- Drives the rod of a double-acting hydraulic cylinder, both ways.
- Cylinder bore 100 mm; 21 MPa on either side. That is 165 kN pushing and 124 kN pulling.
- Rod end, measured from the rod's end face: a 45.9 mm pilot runs 5 mm back along the rod, which then widens to 49.9 mm over 6 mm. A threaded stud, 33 × 2, stands 40 mm out from the face. Its first 4.5 mm are undercut to 30 mm and hold a 3 mm O-ring.
- It must carry an 8 mm wide seal, 5 mm deep, and two bearing strips of 10 × 1.5 mm, which keep metal off the bore.
- It runs onto the cylinder's ends as a stop.
- It must be fitted and removed from its back.
- 180 a year.

Pulling loads the thread and pushing loads the seat. The rod's end face bears on the ring between 35.8 and 44.9 mm, inside the chamfers, about 580 mm². Less what acts on the stud, the push is about 147 kN, or 255 MPa. That is why I take C45.

The piston is 45 mm long. A 5 mm recess fits over the rod's pilot and centres it, and 35.5 mm of thread follow. A 4.5 mm counterbore at the thread's mouth closes the O-ring in, so oil can't creep along the thread.

Outside, the seal lies between the two strips. The body is 99.7 mm, so the strips run on the bore and the steel stays 0.15 mm clear.

Four blind holes in the back take a pin spanner. The thread is set with threadlocker, as nothing else keeps the piston from unscrewing. The rest is turned in line with the thread.

The model, in build123d:

```python
"""Boom cylinder piston. z = 0 is its back; the rod's end face seats at z = 40."""

import math
from build123d import *

UP = Vector(0, 0, 1)
DOWN = Vector(0, 0, -1)
REAR = Vector(1, 0, 0)


def row(first, pitch, count):
    return [first + k * pitch for k in range(count)]


def polar(radius, angle, centre=(0, 0)):
    return centre[0] + radius * math.cos(math.radians(angle)), centre[1] + radius * math.sin(math.radians(angle))


def circle(radius, count, first=0, centre=(0, 0)):
    return [polar(radius, angle, centre) for angle in row(first, 360 / count, count)]


SPANNER_HOLE = (8.5, 8)
BOOM_RAM = (100, 120, 50)
PISTON_L = 45
RECESS = 5
SEAL_W = 8
SEAL_H = 5
PISTON_SEAL_Z = 18
BAND_W = 10
RING_H = 1.5
BAND_ZS = (4, 30)
RING_GAP = 0.3
LEAD_D = 4
PISTON_THREAD = (33, 42)
PISTON_NECK = (30, 34.8, 4.5)
TOP = (Align.CENTER, Align.CENTER, Align.MAX)


def aim(way, x=0, y=0, z=0):
    """A place whose z points that way; its y is up, if it can be."""
    return Location(Plane((x, y, z), x_dir=REAR if way.Z else UP.cross(way), z_dir=way))


def under(z, points):
    return [aim(DOWN, x, y, z) for x, y in points]


def outline(corners, cut=fillet):
    """A polygon of (x, y) or (x, y, size): a corner with a size is rounded, or chamfered."""
    points = [c[:2] for c in corners]
    if sum(a[0] * b[1] - a[1] * b[0] for a, b in zip(points, points[1:] + points[:1])) < 0:
        points.reverse()
    with BuildSketch() as sketch:
        Polygon(*points, align=None)
        for x, y, size in (c for c in corners if len(c) == 3 and c[2]):
            cut(sketch.vertices().sort_by_distance((x, y, 0))[0], size)
    return sketch.sketch


def turned(*corners, mode=Mode.ADD):
    """Revolves a half section of (diameter, z) or (diameter, z, chamfer) about z."""
    revolve((Plane.XZ * outline([(c[0] / 2, *c[1:]) for c in corners], chamfer)).faces(), Axis.Z, mode=mode)


def groove(d, root, z, width):
    """The corners of a groove in a half section, from z upward."""
    return [(d, z), (root, z), (root, z + width), (d, z + width)]


def bore(d, depth, places):
    """Holes into the faces at those places; one of a screw's own diameter is tapped."""
    with Locations(*places):
        Cylinder(d / 2, depth, align=TOP, mode=Mode.SUBTRACT)


def piston_rim(inside):
    """A piston's outside from its back forward: the seal lies between two bands."""
    d, (back, front) = inside - RING_GAP, (groove(inside - RING_GAP, inside - 2 * RING_H, z, BAND_W) for z in BAND_ZS)
    return [(d, 0, 1), *back, *groove(d, inside - 2 * SEAL_H, PISTON_SEAL_Z, SEAL_W), *front, (d, PISTON_L, 0.5)]


size = BOOM_RAM
screw = PISTON_THREAD
undercut = PISTON_NECK

m, (_, mouth, deep), pilot, seat = screw[0], undercut, size[2] - LEAD_D, PISTON_L - RECESS
with BuildPart() as p:
    turned((m, 0), *piston_rim(size[0]), (pilot, PISTON_L, 0.5), (pilot, seat), (mouth, seat, 0.5), (mouth, seat - deep), (m, seat - deep))
    bore(*SPANNER_HOLE, under(0, circle((m + size[0]) // 4, 4)))

result = p.part
```
